This is the lowest plate of a small indoor robot, and it carries the two battery packs. Take the plate's centre as datum, x forward and back, y across. Each pack is 22 x 98 x 22 mm and 92 g, lies across the robot at x ±31, and must stay there in a 15 g bump. The user slides it in from the +y side along the middle, pushes it sideways into place and closes two straps, 10 mm wide and 1.2 mm thick, at y ±33. It comes out the same way, without tools, and its leads leave at the +y end. Eight M3 tapped columns, 26 mm long, stand on the plate at x ±43 and ±82, y ±56, and hold it under a lid and the rest of the robot. Motors fill the space beyond x ±50 from 7 mm above the plate's top. Nothing may hang below the underside, which runs 10 mm above the floor. Two other decks of the same outline share this plate's bolt pattern, which is made for a cross bar over each axle, at x ±62.5: sixteen M3 clearance holes, in fours 15 x 13 mm apart about y ±46.5, and four M4 clearance holes at y ±21.5. On this plate they stay free. 150 are needed a year.

Each pack needs a seat that is open toward the middle and firm on the outside. I print plate and seats as one piece in PLA, underside down, so the walls rise without supports.

The plate is 175 x 123 x 3 mm. Each cradle has a 3 mm wall, 21 mm high, at the pack's outer side. It turns in at the ends with 1 mm of play. A 30 mm gap in the wall lets a finger push the pack out. Low ribs, 3 mm high, locate the pack's ends and stay clear of its leads.

The straps run in grooves 1.2 mm deep, so the pack lies flat and nothing shows below. The wall bridges these grooves, which leaves 54 mm of root. A 15 g bump is 13.5 N at mid-height, about 150 N mm on 81 mm³, or 1.9 MPa across the layers.

Countersinks keep the column screws flush underneath. The plate also has the bolt pattern shared by the long decks.

The model, in build123d:

```python
"""Floor deck."""

from build123d import *

DECK_L, DECK_W, DECK_T = 175, 123, 3
COLUMN_INSET = 5.5
INNER_X, OUTER_X, COLUMN_Y = 43, DECK_L / 2 - COLUMN_INSET, DECK_W / 2 - COLUMN_INSET
M3_CLEAR = 3.4
M4_CLEAR = 4.5
SUNK_D = 6.72
SPARE_Y = 21.5
AXLE_X = 62.5
BOLT_PITCH_X = 15
BOLT_PITCH_Y = 13
DECK_BOLT_Y = 46.5
PACK = (22, 98, 22)
PACK_X = 31
CRADLE_X, CRADLE_END = PACK_X + PACK[0] / 2, PACK[1] / 2 + 1  # a cradle's inner faces; it is open toward the lane
CRADLE_T, CRADLE_H, CRADLE_RETURN, FINGER_GAP = 3, 21, 3, 30  # a finger pushes the pack out through the gap in its wall
STOP_L, STOP_T, STOP_H = 12, 2.4, 3  # the rib at each end of a pack
STRAP_W = 10
STRAP_T = 1.2
STRAP_Y = 33
STRAP_PLAY = 0.5


def four(x, y):
    """A place and its mirror images in both middle planes."""
    return [(i * x, j * y) for i in (-1, 1) for j in (-1, 1)]


def bolts(y):
    """The two groups of four holes at y and -y along a cross bar."""
    return [(i, side * y + j) for side in (-1, 1) for i, j in four(BOLT_PITCH_X / 2, BOLT_PITCH_Y / 2)]


def on_both_axles(places):
    return [(side * AXLE_X + x, y) for side in (-1, 1) for x, y in places]


INNER_COLUMNS, OUTER_COLUMNS = four(INNER_X, COLUMN_Y), four(OUTER_X, COLUMN_Y)
DECK_BOLTS = on_both_axles(bolts(DECK_BOLT_Y))


def deck_outline(holes=()):
    """What the three long decks share, column holes and bar holes, and a deck's own M3 holes."""
    with BuildSketch() as outline:
        Rectangle(DECK_L, DECK_W)
        with Locations(INNER_COLUMNS + OUTER_COLUMNS + DECK_BOLTS + list(holes)):
            Circle(M3_CLEAR / 2, mode=Mode.SUBTRACT)
        with Locations(four(AXLE_X, SPARE_Y)):
            Circle(M4_CLEAR / 2, mode=Mode.SUBTRACT)
    return outline.sketch


outside, end = CRADLE_X + CRADLE_T, CRADLE_END + STOP_T
with BuildPart() as deck:
    extrude(deck_outline(), DECK_T)
    with BuildSketch(Plane.XY.offset(DECK_T)):  # cradle walls, which turn in at the packs' ends
        Polygon((CRADLE_X, FINGER_GAP / 2), (outside, FINGER_GAP / 2), (outside, end), (CRADLE_X - CRADLE_RETURN, end),
                (CRADLE_X - CRADLE_RETURN, CRADLE_END), (CRADLE_X, CRADLE_END), align=None)
        mirror(about=Plane.XZ)
        mirror(about=Plane.YZ)
    extrude(amount=CRADLE_H, dir=(0, 0, 1))
    with BuildSketch(Plane.XY.offset(DECK_T)):  # end ribs, with a lead-in from the lane
        Polygon((CRADLE_X - STOP_L + STOP_T, CRADLE_END), (CRADLE_X, CRADLE_END), (CRADLE_X, end), (CRADLE_X - STOP_L, end), (CRADLE_X - STOP_L, end - STOP_T / 2), align=None)
        mirror(about=Plane.XZ)
        mirror(about=Plane.YZ)
    extrude(amount=STOP_H, dir=(0, 0, 1))
    with BuildSketch(Plane.XY.offset(DECK_T)), Locations(four(PACK_X + CRADLE_T / 2, STRAP_Y)):  # the straps pass under pack and wall
        Rectangle(PACK[0] + CRADLE_T + 6 * STRAP_T, STRAP_W + STRAP_PLAY)
    extrude(amount=-STRAP_T, mode=Mode.SUBTRACT)
    with Locations([Location(p, (180, 0, 0)) for p in INNER_COLUMNS + OUTER_COLUMNS]):
        CounterSinkHole(M3_CLEAR / 2, SUNK_D / 2, DECK_T, counter_sink_angle=90)

result = deck.part
```
